- Fills a slot in the roof of a toy quadcopter and lets the light of blue lamps on the circuit board below shine out.
- Datum: middle of the slot, on the roof's outer skin; y runs to the tail.
- Slot: 23 mm along y, 4.6 mm wide, with fully round ends, cut straight down.
- Roof: ABS, about 1.3 mm thick here. Its skin is 1.0 mm higher at the slot's front end and 1.3 mm lower at its rear end, and crowned across with a radius of about 76 mm.
- Two slits that free a springy push button end 4.4 mm ahead of the slot; the roof between must stay free to bend.
- About 15 mm of free height under the roof.
- It goes in from inside before the shell is closed, and must not be pushed out or in by a finger.
- 300,000 a year.

The piece has to pass light and can't fall out of the roof, so it is a plug with a wider flange that is glued under the skin. Blue polycarbonate, injection moulded in a polished tool, is clear and tough enough for a finger's push.

The plug is 22.9 x 4.5 mm, which leaves 0.05 mm all round in the slot. Its top follows the roof's curve and stands just under 0.2 mm proud, so a small step looks intended and no edge of the slot shows above it.

The flange reaches 1.3 mm beyond the slot on every side, for glue, and is about 1.2 mm thick. Its front end stays 3.1 mm behind the button's slits, so it doesn't stiffen the roof where the button bends. Its upper face follows the underside of the roof with 0.02 mm for the glue film; a flat flange would touch only in places on the curved roof.

CAD program (CadQuery, mm):

```python
"""Light window. The origin is the quadcopter's, not the brief's datum, which lies here at about (0, 20.7, 47.9); y runs to the tail, z up."""

import math
import cadquery as cq

WALL = 1.0
ROOF = 1.15
CANOPY = [(-66, 45.6, 15.8, 0.7, 0.2), (-52, 48.2, 15.8, 0.9, 0.26), (-36, 49.6, 15.7, 1, 0.31), (-20, 50.1, 15.5, 1.1, 0.34), (-4, 49.7, 15.2, 1.2, 0.38),
          (12, 48.7, 14.6, 1.3, 0.52), (28, 47.1, 14, 1.4, 0.6), (42, 45.1, 13.2, 1.4, 0.6), (52, 42.8, 12.2, 1.3, 0.6), (61, 38.6, 11.2, 1.2, 0.6)]
WINDOW_Y, WINDOW_LONG, WINDOW_WIDE = 20.7, 23, 4.6


def slab(z0, z1, grow=0):
    """The window's outline, moved outward by grow, drawn from z0 to z1."""
    return (
        cq.Workplane("XY", origin=(0, WINDOW_Y, z0))
        .slot2D(WINDOW_LONG + 2 * grow, WINDOW_WIDE + 2 * grow, 90)
        .extrude(z1 - z0)
    )


def canopy(drop=0):
    """All that lies under the back of the craft, or that far inside it."""
    sections = []
    for k, (y, top, half, crown, slope) in enumerate(CANOPY):
        before, after = CANOPY[max(k - 1, 0)], CANOPY[min(k + 1, len(CANOPY) - 1)]
        fall = (after[1] - before[1]) / (after[0] - before[0])
        z = top - drop * math.sqrt(1 + fall ** 2 + slope ** 2)
        edge = z - crown - slope * (32 - half)
        sections.append(
            cq.Workplane("XZ", origin=(0, y, 0))
            .moveTo(-half, z - crown)
            .threePointArc((0, z), (half, z - crown))
            .lineTo(32, edge)
            .lineTo(32, 0)
            .lineTo(-32, 0)
            .lineTo(-32, edge)
            .close()
            .val()
        )
    return cq.Workplane(obj=cq.Solid.makeLoft(sections))


window = slab(42, 52, -0.05).intersect(canopy(-0.15))
# Flange that is glued under the shell
flange = slab(42, 52, 1.3).intersect(canopy(ROOF + 0.02))
window = window.union(flange).cut(canopy(ROOF + WALL + 0.1))

result = window
```
